- Gas housing of a right-angle vacuum shut-off valve, hung by its two pipe clamps. Heights are from the bottom flange face.
- Pipework: two ISO 2861 KF40 flanges, one facing down, one sideways at 65 mm height with its face 65 mm from the vertical axis. Bore 40 mm.
- A 53 mm valve plate shuts down onto a seat at 40 mm height. Its O-ring touches at 44.5 mm diameter. It lifts 14 mm, and gas must pass all round it with more than the bore's area. It comes out upward.
- On top sits a 76.8 mm flange, 3.7 mm thick, underside at 105.5 mm, with a 55 × 2 mm hub below carrying a 54 × 3 O-ring. Four M4 screws on a 70 mm circle, at 60, 120, 240 and 300° from the side port's axis, reach 8.3 mm below it and must clamp this flange under an 82 mm air cylinder, which also covers the body's rim.
- A curved type plate, 36 × 24 mm, needs a place.
- Seat load up to about 600 N; vacuum to 2 bar absolute; 120 °C bake.
- Width limit 95 mm. 1,500 a year.

The plate needs a wide room but only a narrow way out. A 74 mm chamber leaves 10.5 mm round the plate, 2,095 mm² against 1,257 in the bore, while a 54 mm mouth lets the plate through and leaves metal for seal and screws inside an 81 mm body. A boring bar can't sensibly make that undercut, so I cast the body in 304 stainless round a soluble core, with 3.5 mm chamber walls and filleted corners.

Flanges, seat and mouth are turned after casting. The seat is a flat land from 40 to 51 mm with a 1 mm gutter outside it. The O-ring's rebate is 2.3 mm deep, a squeeze of 23%. The register is 3.5 mm deep, so the 3.7 mm flange stands 0.2 mm proud and takes the whole clamping force. The M4 threads are 10 mm deep and end blind, with over 2 mm of metal left above the chamber's sloping roof. A 1 mm recess takes the type plate and leaves 2.5 mm of wall there.

CAD program (build123d, mm):

```python
"""Body."""

from math import cos, radians, sin, tan
from build123d import *

EDGE = 0.3
PITCH = {2: 0.4, 2.5: 0.45, 3: 0.5, 4: 0.7, 8: 1.25}  # ISO metric coarse
CORE = {1.6: 1.25, 2: 1.6, 2.5: 2.05, 3: 2.5, 4: 3.3, 8: 6.8}
KF_D, KF_RIM, KF_SLOPE, KF_RECESS_D, KF_RECESS = 55, 3, 15, 41.2, 2.5
KF_NECK_D, KF_NECK = 44, 6.5  # turned band behind each flange
KF_ROOT = KF_RIM + (KF_D - KF_NECK_D) / 2 * tan(radians(KF_SLOPE))
LEG = 65
BODY_D, BODY_LOW, BODY_TOP, BODY_ROUND, BODY_CHAMFER, BLEND = 81, 39, 109, 2.5, 0.5, 1.5
PORT_D, NECK_D, FLARE = 40, 44.5, 11
LOW_FLARE, LOW_NECK, SIDE_FLARE, SIDE_NECK = 24, 34.5, 14, 36  # from each flange's face
SEAT_Z = 40
SEAT_D, GUTTER = 51, 1
CHAMBER_D, CHAMBER_LOW, CHAMBER_TOP, MOUTH_D = 74, 42, 86.5, 54  # cored out wide, so that gas passes all round the plate
REGISTER_D, REGISTER_Z = 77, 105.5
REBATE_D = 62.6
REBATE = 2.3
BOLT = 4
BOLT_R = 35
BOLT_TAP = 10
BOLT_ANGLES = (60, 120, 240, 300)
TAG_Z = 84.5
TAG_RECESS_W, TAG_RECESS_H, TAG_R = 39, 27, 39.5


def polar(radius, angles):
    return [(radius * cos(radians(a)), radius * sin(radians(a))) for a in angles]


def flared(length):
    return NECK_D + 2 * length * tan(radians(FLARE))


BOLTS = polar(BOLT_R, BOLT_ANGLES)
SIDE_PORT = Plane((-LEG, 0, LEG), x_dir=(0, 0, 1), z_dir=(1, 0, 0))
KF_BACK = [(KF_D, KF_RIM - EDGE), (KF_D - 2 * EDGE, KF_RIM + EDGE * tan(radians(KF_SLOPE))), (KF_NECK_D, KF_ROOT)]
KF_OUTSIDE = [(KF_D - 2 * EDGE, 0), (KF_D, EDGE), *KF_BACK, (KF_NECK_D, KF_NECK), (NECK_D, KF_NECK)]
KF_INSIDE = [(KF_RECESS_D + 2 * EDGE, 0), (KF_RECESS_D, EDGE), (KF_RECESS_D, KF_RECESS), (PORT_D, KF_RECESS)]
MOUTH = [(REGISTER_D + 2 * EDGE, BODY_TOP), (REGISTER_D, BODY_TOP - EDGE), (REGISTER_D, REGISTER_Z), (REBATE_D + 2 * EDGE, REGISTER_Z),
         (REBATE_D, REGISTER_Z - EDGE), (REBATE_D, REGISTER_Z - REBATE), (MOUTH_D + 2 * EDGE, REGISTER_Z - REBATE), (MOUTH_D, REGISTER_Z - REBATE - EDGE)]


def half(*outline):
    """The half section of a round piece, from (diameter, height) corners."""
    with BuildSketch(Plane.XZ, mode=Mode.PRIVATE) as section:
        with BuildLine():
            Polyline([(d / 2, z) for d, z in outline], close=True)
        make_face()
    return section.sketch


def rims(part, d, z):
    return part.edges().filter_by(GeomType.CIRCLE).filter_by(lambda e: abs(e.radius - d / 2) + abs(e.arc_center.Z - z) < 0.01)


def drilled(size, depth):
    """How deep the core hole of a blind thread goes."""
    return depth + 3 * PITCH[size]


def tapped(size, depth):
    Hole(size / 2, depth)
    Hole(CORE[size] / 2, drilled(size, depth))


def make_neck(straight, length, stock):
    """A cast flange on its flaring tube."""
    root = KF_ROOT + 2 * stock
    with BuildPart() as neck:
        revolve(half((0, -stock), (KF_D + 2 * stock, -stock), (KF_D + 2 * stock, KF_RIM + stock), (NECK_D, root),
                     (NECK_D, straight), (flared(length - straight), length), (0, length)))
        fillet(rims(neck, NECK_D, root), 0.8)
    return neck.part


def make_chamber(stock):
    """The room from the seat up to the mouth."""
    seat, floor, top, mouth = SEAT_Z + stock, SEAT_Z - GUTTER, BODY_TOP + stock, MOUTH_D - 2 * stock
    with BuildPart() as chamber:
        revolve(half((0, seat), (SEAT_D, seat), (SEAT_D, floor), (CHAMBER_D, CHAMBER_LOW), (CHAMBER_D, CHAMBER_TOP),
                     (mouth, CHAMBER_TOP + (CHAMBER_D - mouth) / 2), (mouth, top), (0, top)))
        fillet(rims(chamber, CHAMBER_D, CHAMBER_LOW) + rims(chamber, CHAMBER_D, CHAMBER_TOP), BLEND)
        fillet(rims(chamber, SEAT_D, floor), 0.6)
    return chamber.part


def make_casting(stock=0):
    """The body as cast, with stock on the flanges, the seat, the mouth and the top."""
    low_neck, side_neck, chamber = make_neck(LOW_FLARE, LOW_NECK, stock), make_neck(SIDE_FLARE, SIDE_NECK, stock), make_chamber(stock)
    root_d, top = flared(LOW_NECK - LOW_FLARE), BODY_TOP + stock
    with BuildPart() as recess:
        with BuildSketch(Plane.XZ):
            with Locations((0, TAG_Z)):
                RectangleRounded(TAG_RECESS_W, TAG_RECESS_H, 1)
        extrude(amount=-BODY_D)
        Cylinder(TAG_R, 2 * BODY_TOP, mode=Mode.SUBTRACT)
    with BuildPart() as casting:
        add(low_neck)
        revolve(half((0, LOW_NECK), (root_d, LOW_NECK), (BODY_D, BODY_LOW), (BODY_D, top), (0, top)))
        fillet(rims(casting, BODY_D, BODY_LOW) + rims(casting, root_d, LOW_NECK), BODY_ROUND)
        add(SIDE_PORT * side_neck)
        fillet(casting.edges(Select.NEW), BLEND)
        add(chamber, mode=Mode.SUBTRACT)
        with BuildSketch(Plane.XY.offset(-stock), SIDE_PORT.offset(-stock)):
            Circle(PORT_D / 2)
        extrude(amount=LEG, mode=Mode.SUBTRACT)
        add(recess.part, mode=Mode.SUBTRACT)
    return casting.part


casting = make_casting()
with BuildPart() as body:
    add(casting)
    for port in (Plane.XY, SIDE_PORT):
        revolve(port * half(*KF_OUTSIDE, (KF_D + 2, KF_NECK), (KF_D + 2, 0)), port.location.z_axis, mode=Mode.SUBTRACT)
        revolve(port * half(*KF_INSIDE, (0, KF_RECESS), (0, 0)), port.location.z_axis, mode=Mode.SUBTRACT)
    revolve(half(*MOUTH, (0, MOUTH[-1][1]), (0, BODY_TOP)), mode=Mode.SUBTRACT)
    chamfer(rims(body, BODY_D, BODY_TOP), BODY_CHAMFER)
    with Locations((0, 0, REGISTER_Z)), Locations(*BOLTS):
        tapped(BOLT, BOLT_TAP)

result = body.part
```
